- Upright pipe that shares one process gas among four levels of a gas cabinet. The gas is nitrogen, oxygen or hydrogen, very pure, at 2 bar.
- Flow: up to 20 l/min (at room pressure) for each level, all at once.
- Datum: the pipe's lower end. There it joins a regulator's stub, 12.7 outside and 10.2 bore.
- Four branch lines of 6.35 tube come in from the front at heights 47, 485, 923 and 1361 mm.
- The pipe passes holes of 13.1 in four shelves.
- A plug with a spigot 10.1 across and 3 long closes the top.
- 36 a year.

Pure gas, with hydrogen among it, asks for welded joints and clean metal: 316L tube, polished. The outside must match the stub at 12.7 mm, and a wall of 1.2 gives a bore of 10.3, which suits both stub and plug.

Flow is no difficulty. Four levels take 80 l/min, or 27 l/min at 3 bar absolute, and in 83 mm² that moves at about 5 m/s. All four branches therefore see nearly the same pressure.

A row of welded tees would need two more seams at each level. I drill the wall instead: four holes of 6.4 mm, on the front side only, so each branch needs a single weld. The tube is sawn to 1373 mm, which leaves 12 mm above the top branch. Half the hole takes 3.2 mm of that, so almost 9 mm of tube keeps the two welds apart.

The model, in build123d:

```python
"""Supply riser."""

from functools import cache
from build123d import *

CUT = Mode.SUBTRACT
RIGHT, BACK, UP = Vector(1, 0, 0), Vector(0, 1, 0), Vector(0, 0, 1)
FRONT = -BACK


def facing(point, way, across=None):
    """A place whose z points the given way; on an upright face its y points up."""
    across = across or (RIGHT if abs(way.Z) > 0.5 else UP.cross(way))
    return Location(Plane(point, x_dir=across, z_dir=way))


LEVEL_PITCH = 438
LOWEST_TUBE = 658
TUBE_Z = [LOWEST_TUBE + k * LEVEL_PITCH for k in range(4)]
STICKS = Pos(-2900, 265, 35)
STICK_LEVELS = {"nitrogen": (1, 2, 3, 4), "hydrogen": (1, 2, 3, 4), "oxygen": (1, 2, 3, 4), "carrier": (2, 3, 4), "spare": (2,), "purge": (2,)}
INLET_Z = -226
LINE_D = 6.35
SUPPLY_D = 12.7
SUPPLY_WALL = 1.2
SUPPLY_FOOT = 420
SUPPLY_TAIL = 12


def disc(d, z, spots=((0, 0),), mode=Mode.ADD):
    """Circles about the spots, over the range z."""
    with Locations(*[(u, v, sum(z) / 2) for u, v in spots]):
        Cylinder(d / 2, abs(z[1] - z[0]), mode=mode)


def rod(start, way, d, length, mode=Mode.ADD):
    with Locations(facing(start, way) * Pos(0, 0, length / 2)):
        Cylinder(d / 2, length, mode=mode)


def inlet_height(n):
    return TUBE_Z[n - 1] + STICKS.position.Z + INLET_Z


def riser_taps(gas):
    return [inlet_height(n) - SUPPLY_FOOT for n in STICK_LEVELS[gas]]


def supply_riser(gas):
    """Rises from its regulator, with a hole for each level's inlet line."""
    heights = riser_taps(gas)
    with BuildPart() as part:
        disc(SUPPLY_D, (0, heights[-1] + SUPPLY_TAIL))
        disc(SUPPLY_D - 2 * SUPPLY_WALL, (0, heights[-1] + SUPPLY_TAIL), mode=CUT)
        for z in heights:
            rod((0, 0, z), FRONT, LINE_D + 0.05, SUPPLY_D, CUT)
    return part.part


@cache
def make_supply_riser():
    return supply_riser("nitrogen")


result = make_supply_riser()
```
